A sprung bolt holds down the rear edge of a drone's battery hatch against about 10 N of suction in flight. Measure from its tip when shut, backward along its axis. It slides in a 5.4 mm bore in the nylon hatch that runs from 7 to 66 mm. A fixed keeper lies above it, its underside 2.55 mm over the axis, and covers the first 5.5 mm. The user draws the bolt back 8 mm by an upright 3 mm brass rod, bonded into it at 16.5 mm. Behind the bolt sits a spring 5 mm across, which should be 16 mm long when the bolt is shut. It works outdoors, in dust and damp, and is opened at every battery change. We need 60 a year.

The bore ends at 66 mm and the spring takes 16, so the bolt is 50 mm long. At 4.96 mm across it has 0.44 mm of play in the nylon bore, enough to slide with some dust, and when centred it passes 0.07 mm under the keeper. The hatch can lift only about 0.3 mm, but the tip must find a narrow gap, so it has a cone 1.8 mm long that takes 1.2 mm off the radius.

Drawn back 8 mm, the tip clears the keeper by 2.5 mm.

Strength doesn't set the diameter. The 3.05 mm cross hole for the handle does: it leaves about 0.95 mm of metal each side. The hole goes right through, which is simple to drill.

It is turned from 303 stainless bar, which cuts freely and needs no plating that sliding would wear off.

CAD program (FreeCAD, mm):

```python
"""Hatch bolt. Its tip is at z = 0, and it runs back toward -z.

BOLT_TIP and HANDLE_Y are places along the aircraft; only their difference counts here: the handle sits 16.5 behind the tip.
"""

import FreeCAD as App
import Part
from FreeCAD import Vector

BOLT_D = 5
BOLT_TIP = -130.5
BOLT_LENGTH = 50
HANDLE_Y = -147
HANDLE_D = 3


def bolt_outline():
    r = BOLT_D / 2 - 0.02
    return [(0, 0), (r - 1.2, 0), (r, -1.8), (r, 0.3 - BOLT_LENGTH), (r - 0.3, -BOLT_LENGTH), (0, -BOLT_LENGTH)]


def turned(outline):
    points = [Vector(x, 0, z) for x, z in outline]
    face = Part.Face(Part.makePolygon(points + points[:1]))
    return face.revolve(Vector(0, 0, 0), Vector(0, 0, 1), 360)


HANDLE_BORE = HANDLE_D + 0.05

bolt = turned(bolt_outline())
bore = Part.makeCylinder(HANDLE_BORE / 2, 10, Vector(0, -5, HANDLE_Y - BOLT_TIP), Vector(0, 1, 0))

result = bolt.cut(bore)
Part.show(result)
```
